This roller drives a harvesting cart along steel heating pipes of 51 mm, which are often damp. Its axle runs 50 mm above the pipe's crown.

Along the axle, measured outward from the cart's middle:
- the axle is 20 mm thick, with a 6 mm key from 256 outward that stands 2.5 mm proud
- a bearing's inner ring, up to 28 mm across, ends at 242 and must be held in place by the roller
- fixed screw heads on a 70 mm circle reach out to 248
- the pipe lies from 249.5 to 300.5
- a separate guide flange fills 303 to 310; it has a 42 mm bore and three 4.5 mm holes on a 56 mm circle
- a wheel hub begins at 310

Each roller carries 150 N and up to 24 N m. Build 60 a year, and keep them light.

The roller is a 100 mm tread from 250 to 303, which spans the pipe's crown and leaves 2 mm to the screw heads. A 28 mm nose reaches back to 242 and bears only on the inner ring. At the other end a 41.8 mm spigot centres the flange and runs up to the hub.

Turned 6061 is light and takes a broached keyway. The key bears on about 51 x 2.5 mm, so 24 N m at a radius of 10 mm gives 2,400 / 128 = 19 MPa. Hard anodising, 40 µm thick, protects the tread against the steel pipe.

To save mass I turn a ring out between 32 and 90 mm, 40 mm deep, which removes 0.6 kg. A 5 mm rim remains, and a 13 mm web at the flange's end. The web holds the three M4 threads for the flange.

CAD program (FreeCAD, mm):

```python
"""Drive roller."""

import math

import FreeCAD as App
import Part
from FreeCAD import Vector

Z = Vector(0, 0, 1)
LEAD_IN = 0.5
AXLE_D = 20
ROLLER_D = 100
ROLLER_FROM, FLANGE_FROM, FLANGE_TO = 250, 303, 310
ROLLER_SPIGOT = 42
ROLLER_SCREWS = 56
ROLLER_WEB = 13
DRIVE_CUP = (32, 90)
DRIVE_BEARINGS = (182, 228)
HUB_KEY = (6, 3.5)  # DIN 6885 A: width, depth
BEARINGS = {"6204": (20, 47, 14)}  # ISO 15, all with two rubber seals (2RS)


def polar(radius, angle):
    return radius * math.cos(math.radians(angle)), radius * math.sin(math.radians(angle))


def bolt_circle(d, count, start=0):
    return [polar(d / 2, start + k * 360 / count) for k in range(count)]


def turned(corners):
    """Revolves (r, z) corners about z."""
    points = [Vector(r, 0, z) for r, z in corners]
    face = Part.Face(Part.makePolygon(points + points[:1]))
    return face.revolve(Vector(0, 0, 0), Z, 360)


FLANGE_SCREWS = bolt_circle(ROLLER_SCREWS, 3)
CUP_Z = (ROLLER_FROM, FLANGE_FROM - ROLLER_WEB)
BEARING_END = DRIVE_BEARINGS[1] + BEARINGS["6204"][2]

shaft_r = 28 / 2
roller_r = ROLLER_D / 2
spigot_r = (ROLLER_SPIGOT - 0.2) / 2
bore_r = AXLE_D / 2

roller = turned([
    # outside, with a lead-in on each outer corner
    (shaft_r - LEAD_IN, BEARING_END),
    (shaft_r, BEARING_END + LEAD_IN),
    (shaft_r, ROLLER_FROM),
    (roller_r - LEAD_IN, ROLLER_FROM),
    (roller_r, ROLLER_FROM + LEAD_IN),
    (roller_r, FLANGE_FROM - LEAD_IN),
    (roller_r - LEAD_IN, FLANGE_FROM),
    (spigot_r, FLANGE_FROM),
    (spigot_r, FLANGE_TO - LEAD_IN),
    (spigot_r - LEAD_IN, FLANGE_TO),
    # bore
    (bore_r + LEAD_IN, FLANGE_TO),
    (bore_r, FLANGE_TO - LEAD_IN),
    (bore_r, BEARING_END + LEAD_IN),
    (bore_r + LEAD_IN, BEARING_END),
])

cup_inner, cup_outer = [d / 2 for d in DRIVE_CUP]
cup = turned([(cup_inner, CUP_Z[0]), (cup_outer, CUP_Z[0]), (cup_outer, CUP_Z[1]), (cup_inner, CUP_Z[1])])

key_width, key_depth = HUB_KEY
keyway_reach = AXLE_D / 2 - key_depth + key_width + 0.3
keyway = Part.makeBox(keyway_reach, key_width, FLANGE_TO - BEARING_END, Vector(0, -key_width / 2, BEARING_END))

# M4 threads at their major diameter, through the web into the cup
ROLLER_TAPS = [Part.makeCylinder(4 / 2, ROLLER_WEB + 1.5, Vector(x, y, FLANGE_FROM), -Z) for x, y in FLANGE_SCREWS]

roller = roller.cut(cup).cut(keyway)
for tap in ROLLER_TAPS:
    roller = roller.cut(tap)

result = roller
Part.show(result)
```
